Owners open this pool cleaner with wet hands to change its valve, and your part is what they turn. It clamps a cap onto the body's end, seals the joint and stops a bracket from sliding off.

Zero is the body's end face, positive toward the hose. The body has a right-hand trapezoidal thread: 64 mm, pitch 4 mm, 1.8 mm deep, three turns from −16 to −4 mm. An O-ring of 2 mm cord lies at −39 mm on a 62.1 mm groove floor, between lands of 65 mm. The cap's flange is 60.4 mm across; its upper face is at +6 mm and rises 0.5 mm inward to a 54.6 mm spigot with a 55.8 mm bead. A fixed sleeve starts at +13 mm. The bracket ends at −47.5 mm.

The hose pulls with 50 N along the axis, or 25 N across it at +272 mm. Sun, chlorine, 50,000 a year.

The sleeve above stands still, so this has to be a union nut. An inward lip with a 56.1 mm bore presses on the cap's flange, with the same slope, and turns freely round the spigot.

I choose ASA for the sun. The outside is 70 mm across with 20 ribs standing 1 mm proud, for wet fingers. The nut runs from −47 to +12.8 mm, so it ends just short of bracket and sleeve.

The skirt is 65.2 mm inside at the O-ring and squeezes the cord to 1.57 mm. A tapered lead-in at its mouth keeps the ring from being cut. The thread's lead angle is about 1.2°, so it holds by friction, and the ring adds drag.

The thread is too deep to strip off a core. The nut is moulded with a plain band, and relief and thread are cut in one chucking. That keeps the mould simple but costs lathe time on each piece.

The model, in build123d:

```python
"""Hand nut. A union nut: it turns between the swivel cap's flange and the sleeve, which both stand still.

z runs toward the hose from the nut's mouth, which lies at -47 mm from the body's end face.
Names in _S are stations along the same axis, with that face at 170 and the mouth at 123.
"""

import math
from build123d import *

DRAFT = 0.6
SLOPE = math.tan(math.radians(DRAFT))
BODY_END_S = 170
THREAD_D, THREAD_PITCH, THREAD_H, THREAD_CREST, THREAD_FLANK = 64, 4, 1.8, 1.5, 15  # a right-hand trapezoidal thread
THREAD_S, THREAD_TURNS, FLANK = 154, 3, math.tan(math.radians(THREAD_FLANK))
ORING_S = 131
GLAND_R = 32.5
GLAND_GAP = 0.12
GLAND_LEAD = 2.8
LOCATOR_T = 2.5
LOCATOR_R = THREAD_D / 2 - THREAD_H
WASHER_S = BODY_END_S + LOCATOR_T
NUT_S, NUT_TOP_S, NUT_R, NUT_RIBS, NUT_RIB_R, NUT_RIB_W, NUT_RIB_S = 123, 183, 35, 20, 36, 7.8, 126
NUT_LIP_S, NUT_LIP_T = WASHER_S + 3.5, 3.2
NUT_BAND_S, NUT_CREST_R, NUT_ROOT_R, RELIEF_S, RELIEF_L = 149, 30.6, THREAD_D / 2 + 0.3, 166, 7
NUT_GROOVE_S = THREAD_S + 0.1  # its lower flank bears on the body's thread
SPIGOT_R = 27.3
SNAP = 0.6
SEATED = (Align.CENTER, Align.CENTER, Align.MIN)


def half_section(points, base=0):
    """A section to revolve about z, from (radius, station) corners; station base comes to z = 0."""
    with BuildSketch(Plane.XZ) as section:
        with BuildLine():
            Polyline([(r, s - base) for r, s in points], close=True)
        make_face()
    return section.sketch


def thread_turns(section, start, turns):
    """A thread's ridge or groove, turn by turn: its section, drawn about z = 0, begins on +x at height start."""
    with BuildPart() as turn:
        with BuildLine() as helix:
            Helix(THREAD_PITCH, THREAD_PITCH, THREAD_D / 2)
        sweep(section, helix.line, is_frenet=True)
    return [Pos(0, 0, start + k * THREAD_PITCH) * turn.part for k in range(turns)]


def nut_blank():
    """The hand nut as it is moulded, with a plain band for its thread."""
    skirt = lambda s: GLAND_R + GLAND_GAP - (s - ORING_S) * SLOPE * 0.9
    top, lip_r, land_r = NUT_TOP_S - 0.2, SPIGOT_R + SNAP + 0.15, NUT_CREST_R - (NUT_LIP_S - NUT_BAND_S - 2) * SLOPE * 0.9
    top_r, cone = NUT_R - (top - NUT_RIB_S) * SLOPE * 0.9, 0.5 / (LOCATOR_R - SPIGOT_R - SNAP + 0.2)
    seat = lambda r: (r, NUT_LIP_S + (LOCATOR_R - r) * cone)
    with BuildPart() as rib:
        with BuildSketch(Plane.XY.offset(NUT_RIB_S - NUT_S)):
            with Locations((NUT_RIB_R - 1.4, 0)):
                RectangleRounded(2.8, NUT_RIB_W, 0.9)
        extrude(amount=top - 1.2 - NUT_RIB_S, taper=DRAFT)
    with BuildPart() as nut:
        revolve(half_section([(skirt(NUT_S) + 0.8, NUT_S), (NUT_R - 0.2, NUT_S), (NUT_R, NUT_RIB_S), (top_r, top - 1), (top_r - 0.7, top), (top_r - 3, top),
                              (top_r - 3.4, NUT_LIP_S + NUT_LIP_T), (lip_r + 0.1, NUT_LIP_S + NUT_LIP_T), seat(lip_r), seat(land_r), (NUT_CREST_R, NUT_BAND_S + 2),
                              (skirt(NUT_BAND_S), NUT_BAND_S), (skirt(NUT_S + GLAND_LEAD), NUT_S + GLAND_LEAD)], NUT_S), Axis.Z)
        with PolarLocations(0, NUT_RIBS):
            add(rib.part)
    return nut.part


mouth = THREAD_CREST / 2 + (THREAD_H + 0.6) * FLANK
groove = half_section([(NUT_ROOT_R, -THREAD_CREST / 2), (NUT_ROOT_R, THREAD_CREST / 2), (NUT_ROOT_R - THREAD_H - 0.6, mouth), (NUT_ROOT_R - THREAD_H - 0.6, -mouth)])
with BuildPart() as nut:
    add(nut_blank())
    with Locations((0, 0, RELIEF_S - NUT_S)):
        Cylinder(NUT_ROOT_R + 0.1, RELIEF_L, align=SEATED, mode=Mode.SUBTRACT)
    for turn in thread_turns(groove, NUT_GROOVE_S - 2 * THREAD_PITCH - NUT_S, THREAD_TURNS + 3):
        add(turn, mode=Mode.SUBTRACT)

result = nut.part
```
